On a mower's sliding carriage, an energy chain lying on its side folds and unfolds as the carriage travels 525 mm. This part carries the chain. Sizes are from the machine's middle (x) and the axle (y, rearward positive).

- It lies on a flat table that ends at y −150 and y 205, with M5 threads at x 130, y −50 and 170. A notch, open to the front, cuts the table away up to x 105 and back to y −72.
- The chain is 23 mm wide. Its runs are centred at x 88 and x 288, and its bend reaches back to y 430 at one end of travel.
- The chain's moving end is screwed through this part at x 288, y 3 and 21.
- A cable gland's nut, 60 mm across, stands at x 270, y −56.
- Fixed screw supports reach x 72; rail parts begin at x 306.
- To stay within the bodywork it may reach y 415.
- Allow 20 N of chain and cable on the rear end.
- Ten a year.

The chain needs a floor well behind the table, so the part is a cantilever. A flat 1.5 mm sheet would sag about 13 mm under 20 N at 205 mm beyond the table's edge. Folding up both long edges, to 25 mm overall, cuts that to under 0.1 mm and keeps the chain from wandering off sideways.

The walls' outer faces lie at x 73.5 and 302.5. That leaves 1.5 mm to the screw supports and 3.5 mm to the rail parts. The floor ends at y 410, inside the bodywork. The last 20 mm of the chain's bend overhangs it at one end of travel, which a chain bears by itself.

The rear screw can't use the table's thread at y 170, where it would be in the chain's way. The bend moves along the floor by half the travel, 262.5 mm, and would cross the screw there, whose M5 button head stands 2.75 mm above the floor. The hole is therefore at x 130, y 110, where the head stays more than 4 mm inside the bend even at its foremost. The table's designer is asked to move the thread to match, 60 mm forward from y 170 to y 110.

At the front the full width stops at y −12, and only a tongue up to x 145 runs on to the table's edge, so the cable gland stays free. The material is 5052 sheet, laser-cut, folded twice and anodised.

The model, in CadQuery:

```python
"""Right trough."""

import math
import cadquery as cq

CARRIAGE_FRONT = -150
CHAIN = (23, 46)
CHAIN_END_L = 36
CHAIN_END_HOLES = 18
CHAIN_X = (88, 288)
CHAIN_END_Y = (-44, 12)
TROUGH_T, TROUGH_WALL, TROUGH_END, TROUGH_SCREWS = 1.5, 22, 410, ((130, -50), (130, 110))  # the rear screw's head stays inside the chain's bend
CLEAR = {3: 3.4, 4: 4.5, 5: 5.5, 6: 6.6, 8: 9, 10: 11, 12: 13.5}  # ISO 273 medium clearance holes
SIDES = (-1, 1)


def flange(x, side, start, end, t, radius, height):
    """A wall bent up from the sheet's edge at x, outward to that side, from y = start to end."""
    r = t + radius
    c = math.sqrt(0.5)
    return (
        cq.Workplane("XZ", origin=(x, end, 0))
        .moveTo(0, 0)
        .threePointArc((side * r * c, r - r * c), (side * r, r))
        .lineTo(side * r, r + height)
        .lineTo(side * radius, r + height)
        .lineTo(side * radius, r)
        .threePointArc((side * radius * c, r - radius * c), (0, t))
        .close()
        .extrude(end - start)
    )


CHAIN_SCREWS = [(CHAIN_X[1], CHAIN_END_Y[1] + e * CHAIN_END_HOLES / 2) for e in SIDES]  # for the chain's moving end

inner, outer, front, bay = CHAIN_X[0] - CHAIN[0] / 2, CHAIN_X[1] + CHAIN[0] / 2, CARRIAGE_FRONT, CHAIN_END_Y[1] - CHAIN_END_L / 2 - 6
tongue = TROUGH_SCREWS[0][0] + 15

trough = (
    cq.Workplane("XY")
    .polyline([(inner, front), (tongue, front), (tongue, bay), (outer, bay), (outer, TROUGH_END), (inner, TROUGH_END)])
    .close()
    .extrude(TROUGH_T)
)
for y, radius in ((front, 5), (bay, 20)):
    trough = trough.edges("|Z").edges(cq.selectors.NearestToPointSelector((tongue, y, TROUGH_T / 2))).fillet(radius)

walls = flange(inner, -1, front, TROUGH_END, TROUGH_T, TROUGH_T, TROUGH_WALL).edges("|X").edges(">Z").fillet(5)
trough = trough.union(walls)
walls = flange(outer, 1, bay, TROUGH_END, TROUGH_T, TROUGH_T, TROUGH_WALL).edges("|X").edges(">Z").fillet(5)
trough = trough.union(walls)

holes = cq.Workplane("XY").pushPoints([*TROUGH_SCREWS, *CHAIN_SCREWS]).circle(CLEAR[5] / 2).extrude(TROUGH_T)

result = trough.cut(holes)
```
